On top of a dome lamp sits a bright knob that clamps the shade and is unscrewed by hand to take the shade off. Heights are from its lower face.

- It sits on a soft aluminium washer, 13.5 mm outside and 1 mm thick, on the shade's flat crown. The flat is 36 mm across.
- A threaded tube, M10 × 1, reaches 10 mm up into it.
- It must clamp the crown before it runs out of thread.
- Finger-tight is enough: the shade weighs about 1 kg and rests on a seat from below.
- No tool, and no visible fastening from above.
- It is the lamp's most visible detail, in a 1970s style, and should match chromed fittings.
- 1,500 a year, made without special tooling.

Fingers need a wide grip, while the washer is only 13.5 mm across. The knob therefore starts on a 13.5 mm foot, 1.5 mm high, and flares through a cove to a rounded ridge of about 25 mm. A second cove draws it in to a waist under a small 10 mm knob. The whole piece is 26.5 mm tall.

The thread is blind, so nothing shows on top. It is tapped 11.5 mm deep for a tube that reaches in 10 mm, so the knob clamps before the tube runs out of thread. The drill goes on to 13.5 mm to clear the tap, and ends below the waist where the metal is still thick.

Free-cutting brass turns cleanly and takes polish and chrome. Foot and thread are turned on the bar, and the upper end in a second set-up, where the short foot gives little to grip. The piece is therefore held by its own thread, screwed onto an arbor with 10 mm of M10 × 1 until its lower face seats on the arbor's shoulder.

CAD program (CadQuery, mm):

```python
"""Finial."""

from math import radians, tan
import cadquery as cq

FINE = 1  # pitch of all lamp threads
FINIAL_H, FINIAL_D, FINIAL_RIDGE = 26.5, 26.5, 10
FINIAL_FOOT_D, FINIAL_FOOT_H, FINIAL_NECK_D, FINIAL_NECK = 13.5, 1.5, 7, 20
FINIAL_COVES, FINIAL_RIDGE_R, FINIAL_NECK_R = (14, 17), 1.2, 1.6
KNOB_D, KNOB_H, KNOB_R = 10, 4.5, 2.5
FINIAL_TAP = 11.5
FINIAL_DRILL = 13.5
LAMP_D = 10


def corner(point):
    """Selector of the vertex of a profile that lies nearest the given point."""
    return cq.selectors.NearestToPointSelector((*point, 0))


def drill_point(d, angle=118):
    """Height of the cone that a drill leaves."""
    return d / 2 / tan(radians(angle / 2))


def blind_thread(d, pitch, tapped, drilled):
    """Half section of a tapped hole that goes up from z = 0."""
    core = d - pitch
    return [(0, 0), (d / 2, 0), (d / 2, tapped), (core / 2, tapped), (core / 2, drilled), (0, drilled + drill_point(core))]


foot, ridge = (FINIAL_FOOT_D / 2, FINIAL_FOOT_H), (FINIAL_D / 2 + 1, FINIAL_RIDGE)
neck, knob = (FINIAL_NECK_D / 2, FINIAL_NECK), [(KNOB_D / 2, FINIAL_H - KNOB_H), (KNOB_D / 2, FINIAL_H)]

outline = (
    cq.Workplane("XY")
    .moveTo(0, 0)
    .lineTo(foot[0], 0)
    .lineTo(*foot)
    .radiusArc(ridge, FINIAL_COVES[0])
    .radiusArc(neck, FINIAL_COVES[1])
    .lineTo(*knob[0])
    .lineTo(*knob[1])
    .lineTo(0, FINIAL_H)
    .close()
)
profile = (
    cq.Sketch()
    .face(outline.val())
    .vertices(corner(ridge))
    .fillet(FINIAL_RIDGE_R)
    .reset()
    .vertices(corner(neck))
    .fillet(FINIAL_NECK_R)
    .reset()
    .vertices(corner(knob[0]) + corner(knob[1]))
    .fillet(KNOB_R)
    .reset()
)
thread = (
    cq.Workplane("XZ")
    .polyline(blind_thread(LAMP_D, FINE, FINIAL_TAP, FINIAL_DRILL))
    .close()
    .revolve(360, (0, 0, 0), (0, 1, 0))
)
finial = cq.Workplane("XZ").placeSketch(profile).revolve(360, (0, 0, 0), (0, 1, 0)).cut(thread)

result = finial
```
